The hanging head of a prize crane wears two equal covers, front and back, which give it colour and let the cabinet's light in and out. Each encloses its half of a polished core, 19 mm wide, 32 mm deep and 93.5 mm long with its upright edges rounded to 1 mm, under a 65 mm round cap that it must not overhang; it seats on spacers 16 mm from the head's axis and is held there by two M3 screws with 7 mm heads, on the centre line 6 and 88 mm below the cap. Prizes knock against it, it comes off for service, and 600 are needed a year.

Light through a coloured surface points to tinted acrylic. I take 2 mm amber sheet, laser cut and bent hot over a form, since a mould is hard to pay back at 600 a year.

The section has a flat front, two slanted faces and two short sides. The front is 20 mm wide between its corners, so the screw heads lie on flat sheet. The slanted faces widen the cover to 48 mm, which leaves an airy space beside the core, and its furthest corner stays about 25 mm from the axis, well under the cap. An inside radius of 2 mm, equal to the thickness, keeps the bends from crazing.

The screw holes are 3.6 mm, so no thread touches the edge, where acrylic starts to crack. The cover ends 0.5 mm below the cap and 0.3 mm short of the middle plane, so it touches neither the cap nor the other cover.

The model, in CadQuery:

```python
"""Cover half, the front one. z = 0 is the cap's top, 3 mm above its underside; the head's axis is x = y = 0, and the front is -y."""

import cadquery as cq

CLEAR_M3 = 3.4
CORE_D = 32
CORE_END = -96.5
HEAD_SCREW_Z = (-9, -91)
SHADE_T, SHADE_R, SHADE_W, SHADE_FLAT, SHADE_SIDE, SHADE_GAP, SHADE_TOP = 2, 2, 48, 20, 13, 0.6, -3.5


def level(z):
    """Workplane (x, y) that faces up."""
    return cq.Workplane("XY", origin=(0, 0, z))


def front(y):
    """Workplane (x, z) that faces the front."""
    return cq.Workplane("XZ", origin=(0, y, 0))


y, x, flat, waist, seam = -CORE_D / 2 - SHADE_T, SHADE_W / 2, SHADE_FLAT / 2, -SHADE_SIDE / 2, -SHADE_GAP / 2
bends = [(-x, waist), (-flat, y), (flat, y), (x, waist)]

outside = (
    level(CORE_END)
    .polyline([(-x, seam), *bends, (x, seam)])
    .close()
    .extrude(SHADE_TOP - CORE_END)
    .edges("|Z and (not >Y)")
    .fillet(SHADE_R + SHADE_T)
)

# The inside is open at the seam
inside = (
    level(CORE_END)
    .polyline([(-x, seam + SHADE_T), *bends, (x, seam + SHADE_T)])
    .close()
    .offset2D(-SHADE_T)
    .extrude(SHADE_TOP - CORE_END)
    .edges("|Z and (not >Y)")
    .fillet(SHADE_R)
)

result = (
    outside.cut(inside)
    .copyWorkplane(front(y))
    .pushPoints([(0, z) for z in HEAD_SCREW_Z])
    .hole(CLEAR_M3 + 0.2, SHADE_T)
)
```
